A 215 g indoor quadcopter may bump sideways into a wall or post at 1 m/s, and this piece must keep the blades from touching anything. From the craft's centre, the rotor axes are at (±38, ±38) mm; the blades reach 28 mm from them and sweep a layer about 3.6 mm high, level with this piece. It rests on four M2 posts, 24.5 mm out on the x and y axes, and carries six more M2 posts on top, at (±9.7, ±19.1) and (0, ±47.7). A video transmitter 33.5 mm square sits above the middle and needs cooling air, and a six-wire harness comes up from below at about x -3, y 29. The whole is to be about 145 mm wide, along x, and 165 mm long. Yearly need: 300, at low cost.

The guard needs reach sideways and little height, so a flat plate does it: 2 mm glass-epoxy laminate, routed in one pass.

Four rings, 31.2 mm in inside radius, leave 3.2 mm at the blade tips. They are 3.6 mm wide. The bump carries 0.11 J, and a free ring of that section, at about 32 N/mm, gives 2.6 mm, so the blade still runs clear. The width over the rings is 145.6 mm.

Webs join the rings and hold the ten 2.2 mm screw holes. A 26 mm square window, turned 45 degrees, lets air reach the transmitter and leaves laminate round the posts. Windows between neighbouring rings save mass, and the rear one passes the harness. Along these windows the rings narrow to 2.4 mm, with about 270 MPa a quarter turn from the blow by the free-ring sum, against about 415 MPa. That is the place to watch in a bump test.

The model, in OpenSCAD:

```openscad
// Guard plate.

$fn = 192;

MOTOR_XY = 38;  // each rotor axis from the middle, both ways
GUARD_T = 2;
SHORT_R = 24.5;  // short standoffs, on the x and y axes
BAY_X = 9.7;  // long standoffs round the air unit
BAY_Y = 19.1;
END_Y = 47.7;  // long standoffs at nose and tail
M2_CLEAR = 2.2;
CORNER = 1.1;  // least inside radius of a plate, for a 2 mm router
QUARTERS = [[1, -1], [-1, -1], [-1, 1], [1, 1]];  // front left, front right, rear right, rear left
MOTORS = [for (q = QUARTERS) q * MOTOR_XY];
SHORT_POSTS = [[0, -SHORT_R], [SHORT_R, 0], [-SHORT_R, 0], [0, SHORT_R]];
LONG_POSTS = [for (q = QUARTERS) [q[0] * BAY_X, q[1] * BAY_Y], [0, -END_Y], [0, END_Y]];
RING_IN = 31.2;
RING_OUT = 34.8;
RING_WAIST = 33.6;  // outside of a ring where it edges a window
BRIDGE_X = 55.5;
BRIDGE_BLEND = 7;
END_BLEND = 2;
SIDE_WINDOW = [27.4, 51.3];
END_WINDOW = [27, 45.5];
GUARD_END = 51.5;  // between the rings, at nose and tail
GUARD_WINDOW = 26;  // cools the air unit
GUARD_WINDOW_R = 5;

module circles(places, r) {
    for (p = places)
        translate(p) circle(r);
}

// A window that is bounded by circles about the rotor axes.
module between_rings(width, length, centre, ring, radius = CORNER) {
    offset(r = radius) offset(delta = -radius)
        difference() {
            translate(centre) square([width, length], center = true);
            circles(MOTORS, ring);
        }
}

// Rings and bridges, with the inner corners between them rounded.
module blended_outline(radius) {
    offset(r = -radius) offset(delta = radius)
        union() {
            circles(MOTORS, RING_OUT);
            square([2 * BRIDGE_X, MOTOR_XY], center = true);
            square([MOTOR_XY, 2 * GUARD_END], center = true);
        }
}

// The guard without its openings.
module guard_outline() {
    blended_outline(END_BLEND);
    // the larger blend is for the side bridges only
    intersection() {
        blended_outline(BRIDGE_BLEND);
        square([4 * MOTOR_XY, MOTOR_XY], center = true);
    }
}

linear_extrude(GUARD_T)
    difference() {
        guard_outline();
        circles(MOTORS, RING_IN);
        for (a = [0, 180])
            rotate(a) {
                between_rings(SIDE_WINDOW[1] - SIDE_WINDOW[0], 20,
                              [(SIDE_WINDOW[0] + SIDE_WINDOW[1]) / 2, 0], RING_WAIST);
                between_rings(20, END_WINDOW[1] - END_WINDOW[0],
                              [0, (END_WINDOW[0] + END_WINDOW[1]) / 2], RING_WAIST, 1.5);
            }
        rotate(45)
            offset(r = GUARD_WINDOW_R)
                square(GUARD_WINDOW - 2 * GUARD_WINDOW_R, center = true);
        circles(concat(SHORT_POSTS, LONG_POSTS), M2_CLEAR / 2);
    }
```
